This first link of a wafer robot's arm turns about a vertical shoulder axis and carries the elbow axis 106 mm away. From the shoulder axis and the link's underside, with 0° toward the elbow, a drive plate seats 31 mm up on M4 screws 57 mm out at 85°, 180° and 275°. Two 3 mm dowels, pressed into the link 51 mm out at 85° and 275°, place it. Below that plate a pulley with a flag of 46.5 mm radius stands still, and a belt joins it to the elbow. The belt's idler has a foot on the link's floor with two M3 screws, 62 mm along the line to the elbow, one 6 mm off that line toward 90° and one 1.6 mm off it the other way. Two sensors read the flag; their blocks stand on the floor 51.5 mm out at 112° and 248°, each on two M3 screws 19 mm apart, square to the radius. A cover ring with an 86 mm pilot hangs underneath on three M3 screws, 48 mm out at 0° and ±145°. The elbow post's foot is 42 mm in diameter, seats 2.5 mm up and takes four M3 screws on a 31 mm circle. Two 3 mm stop pins stand 27 mm from the elbow axis at ±28°. The upper arm turns 47 mm above the underside. The elbow brings 13 N and 1.5 N m; 120 links are needed a year.

The link is a box round a pulley that doesn't turn with it, so it must be open above for the belt and open below for the hub. I mill it from solid 6061; 120 a year wouldn't repay a casting pattern.

Its outline wraps circles of 70 and 30 mm radius. Pockets of 63 and 22 mm leave walls of 7 and 8 mm, far more than 1.5 N m needs, but the elbow wall must hold the pressed stop pins. The height is 46 mm, 1 mm under the upper arm.

Three pillars, 16 mm wide, rise from the 4 mm floor to carry the drive plate. They reach inwards to 47.5 mm radius, 1 mm clear of the flag. The floor has an 86 mm bore that centres the cover ring, and a recess 1.5 mm deep that centres the post's foot. The rim is cut down 2.28 mm so that a sheet lid lies flush, and the elbow end stays at full height round the pins.

The part in CadQuery (millimetres):

```python
"""Lower link."""

import math
import cadquery as cq


def polar(r, angle, at=(0, 0)):
    return (at[0] + r * math.cos(math.radians(angle)), at[1] + r * math.sin(math.radians(angle)))


def circle_of(r, count, start=0, at=(0, 0)):
    return [polar(r, start + 360 * k / count, at) for k in range(count)]


PITCH = {2: 0.4, 2.5: 0.45, 3: 0.5, 4: 0.7, 5: 0.8}  # ISO coarse threads
CLEAR = {2: 2.4, 2.5: 2.9, 3: 3.4, 4: 4.5, 5: 5.5}  # clearance holes
PIN_TIGHT = 2.98
STOUT = 2.28
LINK = 106  # shoulder to elbow, and elbow to wrist
T25 = (2.5, 0.27, 0.33, 0.75, 0.75, 0.48)  # zero-gap grooves: the belt's teeth, 1.5 wide at the root, bear on both flanks
SHOULDER_TEETH = 96
ELBOW_TEETH = 48
ELBOW_BELT = 400


def pitch_r(form, teeth):
    return form[0] * teeth / (2 * math.pi)


def belt_path(wheels):
    """Arcs and runs of a belt, anticlockwise round wheels (x, y, r); r is negative on an idler at its back."""
    normals = [math.atan2(b[1] - a[1], b[0] - a[0]) - math.acos((a[2] - b[2]) / math.dist(a[:2], b[:2])) for a, b in zip(wheels, wheels[1:] + wheels[:1])]
    path = []
    for k, (a, b) in enumerate(zip(wheels, wheels[1:] + wheels[:1])):
        wrap = math.copysign(1, a[2]) * (normals[k] - normals[k - 1]) % math.tau
        path.append((a, normals[k - 1], abs(a[2]) * wrap, math.sqrt(math.dist(a[:2], b[:2]) ** 2 - (a[2] - b[2]) ** 2)))
    return path


def taut(wheels, length, slack, tight):
    """The setting between slack and tight at which the belt round wheels(setting) has its length."""
    for _ in range(40):
        mid = (slack + tight) / 2
        slack, tight = (mid, tight) if sum(arc + run for _, _, arc, run in belt_path(wheels(mid))) < length else (slack, mid)
    return mid


IDLER_R = 8
ELBOW_IDLER_X = 62


def elbow_wheels(y):
    return [(0, 0, pitch_r(T25, SHOULDER_TEETH)), (LINK, 0, pitch_r(T25, ELBOW_TEETH)), (ELBOW_IDLER_X, y, -IDLER_R - T25[2])]


HOME_WAYS = (112, 248)
HOME_R = 51.5
HOME_HOLES = [(0, -9.5), (0, 9.5)]
REACH_DOG_R = 46.5
SPIDER_Z = 181
SPIDER_WAYS = (85, 180, 275)
SPIDER_BOLTS = [polar(57, a) for a in SPIDER_WAYS]
SPIDER_PINS = [polar(51, a) for a in SPIDER_WAYS[::2]]
RING_PILOT = 43
RING_SCREWS = [polar(48, a) for a in (0, 145, -145)]
LOWER_Z, LOWER_TOP, LOWER_R = 150, 196, (70, 30)
LOWER_POCKET = (63, 22)
LINK_FLOOR = 4
LID_END = LINK - 4
LOWER_LID_SCREWS = [polar(66.5, 150), polar(66.5, 210), (87, 33), (87, -33)]
ELBOW_STOPS, ELBOW_PIN = [polar(27, a, (LINK, 0)) for a in (-28, 28)], (20, 12)  # hardened; their length, and how deep they sit
IDLER_SLOT = (0, -18.5)
IDLER_SCREWS = [(0, IDLER_SLOT[1] + side * 3.8) for side in (1, -1)]
ELBOW_IDLER = (ELBOW_IDLER_X, taut(elbow_wheels, ELBOW_BELT, 34, 10))
FOOT_Z = 152.5
FOOT_R = 21
FOOT_SCREWS = circle_of(15.5, 4, 45)


def within(at, points):
    return [(at[0] + x, at[1] + y) for x, y in points]


def drill(body, points, z, d, depth):
    """Holes that go down from height z."""
    return body.cut(cq.Workplane("XY", origin=(0, 0, z)).pushPoints(points).circle(d / 2).extrude(-depth))


def blind_tap(body, points, z, d, depth):
    body = drill(body, points, z, d, depth)
    return drill(body, points, z, d - PITCH[d], depth + 2 * PITCH[d])


def blind_ream(body, points, z, d, depth):
    body = drill(body, points, z, d, depth)
    return drill(body, points, z, round(d) - 0.2, depth + 0.6)


def slab(x, y, z):
    """A box between the given pairs of coordinates."""
    return cq.Workplane("XY", origin=(x[0], y[0], z[0])).box(x[1] - x[0], y[1] - y[0], z[1] - z[0], centered=False)


def teardrop(radii, height):
    """A plate with the outline round two circles, LINK apart."""
    lean = math.degrees(math.acos((radii[0] - radii[1]) / LINK))
    return (
        cq.Workplane("XY")
        .moveTo(*polar(radii[0], lean))
        .threePointArc((-radii[0], 0), polar(radii[0], -lean))
        .lineTo(*polar(radii[1], -lean, (LINK, 0)))
        .threePointArc((LINK + radii[1], 0), polar(radii[1], lean, (LINK, 0)))
        .close()
        .extrude(height)
    )


def near(points, reach):
    """Picks the upright edges within reach of any of the points."""
    return lambda edge: any(math.dist(edge.Center().toTuple()[:2], p) < reach for p in points)


HOMES = [polar(y, way + 90, polar(HOME_R + x, way)) for way in HOME_WAYS for x, y in HOME_HOLES]

high, seat = LOWER_TOP - LOWER_Z, SPIDER_Z - LOWER_Z

# two bosses stay for the lid's screws
room = (
    teardrop(LOWER_POCKET, high)
    .cut(cq.Workplane("XY").pushPoints(LOWER_LID_SCREWS[2:]).circle(4).extrude(high))
    .edges("|Z")
    .filter(near(LOWER_LID_SCREWS[2:], 4.1))
    .fillet(6)
)

# and three pillars for the spider, which is the drive plate
pillar = (
    cq.Workplane("XY")
    .center(LOWER_POCKET[0], 0)
    .rect(2 * (LOWER_POCKET[0] - REACH_DOG_R - 1), 16)
    .extrude(high)
    .edges("|Z")
    .fillet(5)
)
pocket = room
for way in SPIDER_WAYS:
    pocket = pocket.cut(pillar.rotate((0, 0, 0), (0, 0, 1), way))
pocket = (
    pocket.edges("|Z")
    .filter(near([polar(LOWER_POCKET[0], way) for way in SPIDER_WAYS], 8.5))
    .fillet(6)
)

link = (
    teardrop(LOWER_R, high)
    .cut(slab((-2 * LOWER_R[0], LID_END + 0.3), (-LOWER_R[0], LOWER_R[0]), (high - STOUT, high)))  # the lid lies flush
    .cut(room.translate((0, 0, seat)))
    .cut(pocket.translate((0, 0, LINK_FLOOR)))
)
link = drill(link, [(0, 0)], LINK_FLOOR, 2 * RING_PILOT, LINK_FLOOR)
link = drill(link, [(LINK, 0)], LINK_FLOOR, 2 * FOOT_R, LOWER_Z + LINK_FLOOR - FOOT_Z)
link = drill(link, RING_SCREWS, LINK_FLOOR, CLEAR[3], LINK_FLOOR)
link = drill(link, within((LINK, 0), FOOT_SCREWS), LINK_FLOOR, CLEAR[3], LINK_FLOOR)
link = drill(link, within(ELBOW_IDLER, IDLER_SCREWS), LINK_FLOOR, 3, LINK_FLOOR)
link = drill(link, HOMES, LINK_FLOOR, 3, LINK_FLOOR)
link = blind_tap(link, SPIDER_BOLTS, seat, 4, 7.5)
link = blind_ream(link, SPIDER_PINS, seat, PIN_TIGHT, 5)
link = blind_tap(link, LOWER_LID_SCREWS, high - STOUT, 2.5, 5)
link = blind_ream(link, ELBOW_STOPS, high, PIN_TIGHT, ELBOW_PIN[1])

result = link
```
